Two plain bushes steady a long 17 mm shaft inside a drive tube of 22 mm bore. Nothing in that bore locates them lengthwise, and nobody can reach them once they are in. Design the spacer that sets their places.

From the inner face of the front needle bearing, the first bush begins at 527.5 mm and the second at 1,085 mm. Each bush is 30 mm long, with 17.1 mm bore and 21.8 mm outside. The rear needle bearing's inner face follows at 1,642.5 mm. The spacers push the bushes in during assembly, while retaining compound sets round them, and stay in for good. The shaft turns inside them at up to 2,870 rpm relative to the robot's arm. Three per robot, 1,200 a year.

All three gaps are equal: 1,642.5 less two bushes of 30 mm, divided by three, is 527.5 mm. One length therefore serves every place, and they can't be mixed up.

The spacer has to slide in a 22 mm bore and stay off a 17 mm shaft. A tube of 21 mm outside and 19 mm inside has 0.5 mm of room outside and 1 mm to the shaft. Its 1 mm wall bears on the bush's end face all round, so it pushes squarely.

It carries only the push of assembly. Mild steel precision tube, sawn square, is enough, and no surface is machined. The saw cut's length matters most, since three errors add up along the row.

CAD program (CadQuery, mm):

```python
"""Distance tube."""

import cadquery as cq

# The tube's bore, outside diameter and length.
BORE = 19
D = 21
WIDTH = 527.5

# A plain tube along z, with one end on z = 0.
result = cq.Workplane("XY").circle(D / 2).circle(BORE / 2).extrude(WIDTH)
```
